A water monitor stands on this part, which ends the supply pipe of a firefighting robot; one per robot, 100 a year. The face must suit DN80 PN16: 200 mm outside and eight M16 bolts on a 160 mm circle. The monitor's foot has a 95.9 mm spigot, 9 mm long, that carries an O-ring and needs a 96 mm bore. Below, it joins a stainless elbow 88.9 mm outside with a 3 mm wall, and two support legs hold it from underneath. It passes 40 L/s at 10 bar, and the jet's recoil adds up to 270 N m of bending.

Pressure on the 96 mm seal lifts the monitor with 7.2 kN, or 0.9 kN a bolt, and 270 N m adds about 0.85 kN to the worst one. M16 bolts carry that easily, so the standard bolt circle sets the size, not the load.

I turn it from 304, to weld to the elbow, and drill eight 18 mm holes in a jig. The plate is 16 mm thick. Under it a hub 8 mm long tapers from 100 mm to 88.9 mm, so the elbow meets its own outside diameter.

The seal sits inside the bore, not on the face. A 96 mm recess, 9.5 mm deep, takes the 9 mm spigot with 0.5 mm to spare, so the faces meet first. Its mouth opens to 98 mm and leads the O-ring in. Below the recess the bore is 80 mm, where 40 L/s runs at 8 m/s.

CAD program (CadQuery, mm):

```python
"""Pipe flange."""

import cadquery as cq

EDGE = 0.5  # lead-in chamfer on turned ends, shoulders and bores
CLEAR = {3: 3.4, 4: 4.5, 5: 5.5, 6: 6.6, 8: 9, 10: 11, 12: 13, 16: 18}
PIPE_D = 88.9
FLANGE_T = 16
FLANGE_PCD = 160
FLANGE_D = 200
NECK_D, NECK_H = 100, 8
BORE_D, BORE_H = 80, 14.5
SOCKET_D, SOCKET_H = 96, 7.5
MOUTH_D = 98
TOP = NECK_H + FLANGE_T

# (r, z) up the outside, then back down the bore
half_section = [
    (PIPE_D / 2, 0),
    (NECK_D / 2, NECK_H),
    (FLANGE_D / 2 - EDGE, NECK_H),
    (FLANGE_D / 2, NECK_H + EDGE),
    (FLANGE_D / 2, TOP - EDGE),
    (FLANGE_D / 2 - EDGE, TOP),
    (MOUTH_D / 2, TOP),
    (SOCKET_D / 2, BORE_H + SOCKET_H),
    (SOCKET_D / 2, BORE_H),
    (BORE_D / 2 + EDGE, BORE_H),
    (BORE_D / 2, BORE_H - EDGE),
    (BORE_D / 2, EDGE),
    (BORE_D / 2 + EDGE, 0),
]

flange = (
    cq.Workplane("XZ")
    .polyline(half_section)
    .close()
    .revolve(360, (0, 0, 0), (0, 1, 0))
)

bolt_holes = (
    cq.Workplane("XY", origin=(0, 0, TOP))
    .polarArray(FLANGE_PCD / 2, 22.5, 360, 8)  # DN80 PN16 bolt circle
    .circle(CLEAR[16] / 2)
    .extrude(-FLANGE_T)
)

result = flange.cut(bolt_holes)
```
